This fixed ring carries the turning half of a slewing drive on 40 balls of 22.225 mm, whose centres lie on 342.5 mm, 24 mm in front of its back face. The back face sits in a 340 mm register 3.5 mm deep and takes 23 M16 frame screws, 15° apart on 295 mm with one place free, and four M10 on the same circle; the surrounding ring has a 345 mm bore, a seal lip runs on the front at 161 mm radius and 45 mm from the back, and 230 mm must stay clear for hoses past an M6 grease nipple 10.5 mm tall. Balls go in after the two whole rings are nested, past a plug stepped from 25 to 23 mm that an 8 mm pin holds at 144 mm radius; a 71.2 kN m tilting moment puts about 32 kN on the worst ball, outdoors, and 1,000 rings are needed a year.

At 32 kN a ball, the groove must be hard and the ring around it tough, so I turn the ring from 42CrMo4, then harden and grind the raceway. Two arcs of 11.56 mm radius touch each ball at 45°, so the one groove takes load from either side.

The loading hole sits at the free screw place. The groove cannot be hardened there, so for 7° each side it is cut 0.3 mm clear of the balls and runs out along its tangents; balls cross it unloaded.

The M16 threads are 28 mm deep and blind, so no grease escapes through them. They pass only 4.5 mm behind the groove. That is the ring's weak spot: the holes need cooling during hardening, and the first ring should be cut up to confirm that the threads stay soft. The 265 mm bore leaves about 254 mm clear past the nipple.

CAD program (build123d, mm):

```python
"""Inner ring. z is the depth behind the drive's output face: the ring's front lies at 26 and its back face at 71."""

import math
from build123d import *

BORE = 265
PITCH = {5: 0.8, 6: 1, 10: 1.5, 12: 1.75, 16: 2}  # ISO metric coarse threads
DRILL_POINT = 140
CHAMFER = 1
REGISTER_PLAY = 0.08
RACE_R, RACE_Z = 171.25, 47
BALL_D = 22.225
BALL_PLAY = 0.02
RACE_ARC = 0.52 * BALL_D
INNER_D, INNER_FRONT, INNER_BACK = 340, 26, 71
BASE_R = 147.5
BASE_TAP = (16, 28, 34)
BASE_ANGLES = range(15, 360, 15)
BASE_SCREW_ANGLES = (52.5, 142.5, 217.5, 307.5)  # they fit one way only
BASE_SCREW_TAP = (10, 19, 24)
RACE_NIPPLE_ANGLE = 232.5
PLUG_HOLE = 23
PLUG_HEAD = 25
PLUG_RELIEF = 0.3
PLUG_FROM, PLUG_HEAD_L, PLUG_LEAD_IN, PLUG_L = 133, 16.5, 4, 35
SOFT_ZONE, SOFT_RUN_OUT = 7, 24  # the raceway is unhardened and relieved for so many degrees each side of the plug
PIN_R = 144
PIN_D = 8
PIN_FIT = 0.02
PIN_HOLE_L = 40.5
NIPPLE_TAP = (6, 8, 32)


def polar(radius, angle):
    return radius * math.cos(math.radians(angle)), radius * math.sin(math.radians(angle))


def circle_of(radius, angles, z):
    return [(*polar(radius, angle), z) for angle in angles]


RACE_NIPPLE = Plane((*polar(BORE / 2 - 0.06, RACE_NIPPLE_ANGLE), RACE_Z), x_dir=(0, 0, 1), z_dir=(*polar(-1, RACE_NIPPLE_ANGLE), 0))
LOADING_HOLE = Plane((PLUG_FROM, 0, RACE_Z), x_dir=(0, 1, 0), z_dir=(1, 0, 0))


def tapped_hole(thread, depth, drilled):
    """What drill and tap take away, down from z = 0."""
    core = (thread - PITCH[thread]) / 2
    point = core / math.tan(math.radians(DRILL_POINT / 2))
    with BuildPart() as hole:
        with BuildSketch(Plane.XZ):
            Polygon((0, 0), (0, -drilled - point), (core, -drilled), (core, -depth), (thread / 2, -depth), (thread / 2, 0), align=None)
        revolve(axis=Axis.Z)
    return hole.part


def race_section():
    """Four arcs, each of which touches the ball at 45 degrees."""
    with BuildSketch() as race:
        with Locations((RACE_R, RACE_Z)):
            Circle(BALL_D)
            for angle in range(45, 360, 90):
                with Locations(Rot(0, 0, angle) * Pos(RACE_ARC - BALL_D / 2 - BALL_PLAY, 0)):
                    Circle(RACE_ARC, mode=Mode.INTERSECT)
    return race.sketch


def ring_section(bore, outside, front, back):
    with BuildSketch() as section:
        with Locations((bore / 2, front)):
            Rectangle((outside - bore) / 2, back - front, align=Align.MIN)
        chamfer(section.vertices(), CHAMFER)
    return section.sketch


def plug_outline(play, start, end):
    """Head, lead-in and tip of the loading plug or its hole, as (r, z)."""
    head, tip = (PLUG_HEAD - play) / 2, (PLUG_HOLE - play) / 2
    return [(0, start), (head, start), (head, PLUG_HEAD_L), (tip, PLUG_HEAD_L + PLUG_LEAD_IN), (tip, end), (0, end)]


def soft_zone_relief():
    """The soft stretch of raceway lies as deep as the plug's groove, so that no ball loads it, and runs out along its tangents."""
    with BuildPart() as relief:
        with BuildSketch(Plane.XZ.rotated((0, 0, -SOFT_ZONE))), Locations((RACE_R, RACE_Z)):
            Circle(BALL_D / 2 + PLUG_RELIEF)
        revolve(axis=Axis.Z, revolution_arc=2 * SOFT_ZONE)
        for end in relief.faces().filter_by(GeomType.PLANE):
            extrude(end, SOFT_RUN_OUT)
    return relief.part


with BuildPart() as ring:
    with BuildSketch(Plane.XZ):
        add(ring_section(BORE, INNER_D - REGISTER_PLAY, INNER_FRONT, INNER_BACK))
        add(race_section(), mode=Mode.SUBTRACT)
    revolve(axis=Axis.Z)
    with Locations(*circle_of(BASE_R, BASE_ANGLES, INNER_BACK)):
        add(tapped_hole(*BASE_TAP), mode=Mode.SUBTRACT)
    with Locations(*circle_of(BASE_R, BASE_SCREW_ANGLES, INNER_BACK)):
        add(tapped_hole(*BASE_SCREW_TAP), mode=Mode.SUBTRACT)
    with Locations(RACE_NIPPLE):
        add(tapped_hole(*NIPPLE_TAP), mode=Mode.SUBTRACT)
    with BuildSketch(Plane(LOADING_HOLE.location * Plane.XZ.location)):
        Polygon(*plug_outline(0, -PLUG_L, RACE_R - PLUG_FROM), align=None)
    revolve(axis=Axis(LOADING_HOLE.location), mode=Mode.SUBTRACT)
    add(soft_zone_relief(), mode=Mode.SUBTRACT)
    with Locations((PIN_R, 0, INNER_BACK)):
        Hole((PIN_D - PIN_FIT) / 2, PIN_HOLE_L)

result = ring.part
```
